These sheets form the 100 mm long stator core of an eight-pole, three-phase servo motor with one slot per pole and phase. The pack is shrunk into an aluminium housing bored 114 H7 and must hold 16.2 N m there by grip alone, with the winding at up to 120 °C. Inside turns a rotor of 68.6 mm diameter, which needs 0.7 mm of air and sets up 0.9 T in the gap. Each slot takes 45 wires of 0.85 mm, drawn in through its mouth, with their insulation. The sheets must be joined into one pack before winding, without disturbing the outside fit. The field alternates at up to 200 Hz, and 600,000 sheets are needed a year.

At 600,000 a year a progressive die pays, so every detail of the outline is free once the die exists. The sheet is 0.5 mm M400-50A, which limits eddy currents at 200 Hz.

Twenty-four teeth share the 70 mm bore at a pitch of 9.16 mm. Parallel sides 5 mm apart carry 0.9 × 9.16 / 5 = 1.65 T along the whole tooth. The slots widen outward to a round bottom at radius 49.5, which leaves 7.6 mm of yoke. Their 2.2 mm mouths pass the wires yet keep most of the tooth face.

The outside is 114.22 mm. With the bore at its largest, 0.185 mm of grip remains; aluminium gains 0.0013 mm/K on steel, so it lasts to about 160 °C. Six grooves, 1.5 mm deep, take the weld seams below the fitted surface. They lie behind teeth, where the yoke has metal to spare.

The model, in CadQuery:

```python
"""Stator lamination."""

from math import cos, radians, sin, tan
import cadquery as cq

BORE = 114  # of the housing, where the pack is shrunk in
SHEET_T = 0.5
SHRINK_FIT = 0.22
STATOR_D, STATOR_BORE, SLOTS = BORE + SHRINK_FIT, 70, 24
SLOT_MOUTH, SLOT_SHOULDER, SLOT_BOTTOM, TOOTH_W = 2.2, 36.2, 49.5, 5
SLOT_ANGLE = 360 / SLOTS
WELDS, WELD_GROOVE_R, WELD_GROOVE = 6, 3, 1.5  # behind every fourth tooth; the seams stay below the fit


def polar(radius, angle):
    return radius * cos(radians(angle)), radius * sin(radians(angle))


def circle_of(radius, count, start=0):
    return [polar(radius, start + 360 * k / count) for k in range(count)]


def rise(height, angle):
    """How far a line at this angle to an axis stands off from it, at height along the axis."""
    return height * tan(radians(angle))


def slot_half(radius, inset=0):
    """Half the width of a slot between its parallel-sided teeth."""
    return rise(radius, SLOT_ANGLE / 2) - (TOOTH_W / 2 + inset) / cos(radians(SLOT_ANGLE / 2))


SLOT_CENTRE = (SLOT_BOTTOM + TOOTH_W / 2) / (1 + sin(radians(SLOT_ANGLE / 2)))  # of its round bottom
SLOT_R = SLOT_BOTTOM - SLOT_CENTRE


def slot_room(inset, start):
    """The slot from radius start to its bottom, smaller by inset at its flanks and bottom."""
    x, y = polar(SLOT_R - inset, 90 + SLOT_ANGLE / 2)
    return (
        cq.Workplane("XY")
        .moveTo(SLOT_CENTRE + x, y)
        .lineTo(start, slot_half(start, inset))
        .lineTo(start, -slot_half(start, inset))
        .lineTo(SLOT_CENTRE + x, -y)
        .threePointArc((SLOT_BOTTOM - inset, 0), (SLOT_CENTRE + x, y))
        .close()
    )


WELD_GROOVES = circle_of(STATOR_D / 2 + WELD_GROOVE_R - WELD_GROOVE, WELDS, SLOT_ANGLE / 2)

slot = slot_room(0, SLOT_SHOULDER).extrude(SHEET_T).val()
lamination = (
    cq.Workplane("XY")
    .circle(STATOR_D / 2)
    .circle(STATOR_BORE / 2)
    .extrude(SHEET_T)
    .polarArray(0, 0, 360, SLOTS)
    .eachpoint(lambda loc: slot.moved(loc), combine="cut")
    .polarArray(SLOT_SHOULDER, 0, 360, SLOTS)
    .rect(4, SLOT_MOUTH)
    .cutThruAll()
    .pushPoints(WELD_GROOVES)
    .circle(WELD_GROOVE_R)
    .cutThruAll()
)

result = lamination
```
